Standoff insulators in a 400 V panel need a metal thread at each end. The body is moulded round both inserts, which are held in the mould on M6 pins.

Measured from an end face, the body is 25 mm high and 20 mm across at its ends, so the two inserts share that height and must stay insulated from each other. From one end an M6 screw enters 6.5 mm, from the other 7 mm.

In a short circuit the busbar on top is pushed sideways with about 250 N, 27.5 mm above the foot. The insert at the foot must neither pull out nor turn when its screw is tightened. Each panel has 14 insulators, so we need 16,800 inserts a year.

At 16,800 a year this is a bar-lathe part: free-cutting C360 brass, knurled, grooved, drilled, tapped and parted off in one chucking, then tumbled.

It is 9 mm long, so a 7 mm screw entry has thread to spare. Two of them leave 25 - 18 = 7 mm of moulding between their inner ends. At 10 mm across, 5 mm of body remains round it at the face.

The sideways push levers the body over its rim: 250 × 27.5 / 10 gives about 690 N of pull. The middle third is necked to 8 mm, and the ledge this makes, less the knurl's grooves, has 24 mm² to bear on the moulding, so about 29 MPa. With smooth lands the insert could still turn under its screw, so both carry a straight knurl of 0.8 mm pitch, 0.35 mm deep and rolled to 10 mm across its crests. The M6 thread runs right through, so the insert screws onto the mould's pin. The buried end has a 0.5 mm chamfer.

The model, in build123d:

```python
"""Insulator insert."""

import math
from build123d import *

INSERT_D, INSERT_WAIST, INSERT_LENGTH, INSERT_CHAMFER = 10, 8, 9, 0.5
KNURL_TEETH, KNURL_DEPTH, KNURL_TIP = 39, 0.35, 0.1  # 0.8 mm pitch; the tips would stand so far beyond the lands


def outline(points, radius=0):
    """A polygon whose corners are rounded: all by one radius, or each by its own."""
    radii = radius if isinstance(radius, list) else [radius] * len(points)
    leftward = sum(a[0] * b[1] - a[1] * b[0] for a, b in zip(points, points[1:] + points[:1])) > 0
    with BuildSketch(mode=Mode.PRIVATE) as shape:
        Polygon(*(points if leftward else points[::-1]), align=None)
        for r in sorted(set(radii) - {0}):
            corners = [p for p, own in zip(points, radii) if own == r]
            fillet([v for v in shape.vertices() if any(math.dist((v.X, v.Y), p) < 1e-6 for p in corners)], r)
    return shape.sketch


def insert_profile(bore):
    """A groove keys the insert against a pull."""
    r, third = INSERT_D / 2, INSERT_LENGTH / 3
    foot = [(r, INSERT_CHAMFER - INSERT_LENGTH), (r - INSERT_CHAMFER, -INSERT_LENGTH), (bore / 2, -INSERT_LENGTH)]
    return [(bore / 2, 0), (r, 0), (r, -third), (INSERT_WAIST / 2, -third), (INSERT_WAIST / 2, -2 * third), (r, -2 * third), *foot]


def knurl():
    """The section of a straight knurl, which keys the insert against turning; the lands cut its tips flat."""
    radii = [INSERT_D / 2 + KNURL_TIP, INSERT_D / 2 - KNURL_DEPTH] * KNURL_TEETH
    step = math.pi / KNURL_TEETH
    return outline([(r * math.cos(k * step), r * math.sin(k * step)) for k, r in enumerate(radii)])


profile = insert_profile(6)

with BuildPart() as piece:
    revolve(Plane.XZ * outline(profile), Axis.Z)
    extrude(knurl(), amount=2 * INSERT_LENGTH, both=True, mode=Mode.INTERSECT)  # the waist lies inside it

result = piece.part
```
